A mower's 43 kg cutting deck, engine included, hangs on four cranks. This one carries a rear corner and is turned by a tie rod.

From the pivot, in the machine's side view with x rearward and z up, in mm:
- Pivot (0, 0): an M12 bolt clamps the crank to the end of a turning sleeve.
- Tie rod pin (-11.8, 60.9): 8 mm, in a fork with a slot 8 mm wide.
- Deck pin (178.7, -34.7): M8, in a bronze sleeve of 11.9 mm outside diameter that turns in the crank.

The crank swings 7° up and 41° down from there. Design for a quarter of the deck with jolts of three times its weight, 316 N, and for a side load of 68 N at the deck pin on a 40° slope. Wet grass and salt. 1,000 a year.

All three axes are parallel and the fork's slot is 8 mm wide, so a flat plate of 6.35 mm does the job and leaves 0.8 mm at each side. It is S235, cut by laser, with no welding.

The long arm is 182 mm, so the jolt load gives 316 × 0.182 = 57.5 N m at the pivot. There the plate is 36 mm high less the 12.2 mm hole: 57.5/1.32 = 44 MPa. The side load on the slope bends the plate the weak way: 68 × 0.182 = 12.4 N m, about 56 MPa where the arm is 33 mm high. That case speaks against a thinner plate.

The outline follows the load: radii of 17 to 18 mm round the pivot, tapering to 12 mm at the deck pin and 13 mm at the tie rod.

The deck pin's hole is cut small and reamed to 12 mm, because the bronze sleeve turns in it. The other holes stay as cut. Powder coat is masked where the crank is clamped or turns.

The part in FreeCAD (millimetres):

```python
"""Rear crank."""

from math import acos, atan2, cos, degrees, hypot, radians, sin
import FreeCAD as App
import Part
from FreeCAD import Vector

CRANK_T = 6.35
PIN_HOLE = 8.2
PIVOT_HOLE = 12.2
CRANK_LEAN = 11
PIN_R = 62
LIFT_ARM, LIFT_DROOP = 182, 11
HANGER_BORE = 12


def polar(r, angle, about=(0, 0)):
    return about[0] + r * cos(radians(angle)), about[1] + r * sin(radians(angle))


def link(*eyes):
    """The taut outline round circles (x, z, radius), given anticlockwise."""
    ways = [degrees(atan2(b[1] - a[1], b[0] - a[0]) - acos((a[2] - b[2]) / hypot(b[0] - a[0], b[1] - a[1]))) for a, b in zip(eyes, eyes[1:] + eyes[:1])]
    edges = []
    for a, b, before, way in zip(eyes, eyes[1:] + eyes[:1], ways[-1:] + ways, ways):
        sweep = (way - before) % 360
        start, middle, end, following = [
            Vector(x, 0, z)
            for x, z in (
                polar(a[2], before, a),
                polar(a[2], before + sweep / 2, a),
                polar(a[2], way, a),
                polar(b[2], way, b),
            )
        ]
        edges.append(Part.Arc(start, middle, end).toShape())
        edges.append(Part.LineSegment(end, following).toShape())
    return Part.Face(Part.Wire(edges))


PIN = polar(PIN_R, 90 + CRANK_LEAN)  # this and the next from the crank's pivot
HANGER = polar(LIFT_ARM, -LIFT_DROOP)


def flat(t, faces, *holes):
    """A cut plate that lies about the xz plane, with holes (x, z, d)."""
    solids = []
    for face in faces:
        face.translate(Vector(0, -t / 2, 0))
        solids.append(face.extrude(Vector(0, t, 0)))
    plate = solids[0].multiFuse(solids[1:]).removeSplitter()
    for x, z, d in holes:
        plate = plate.cut(Part.makeCylinder(d / 2, 2 * t, Vector(x, -t, z), Vector(0, 1, 0)))
    return plate


def bell_crank(top, *holes):
    faces = [
        link((0, 0, 18), (*top, 13)),
        link((0, 0, 17), (*HANGER, 12)),
    ]
    return flat(CRANK_T, faces, (0, 0, PIVOT_HOLE), (*PIN, PIN_HOLE), (*HANGER, HANGER_BORE), *holes)


result = bell_crank(PIN)
Part.show(result)
```
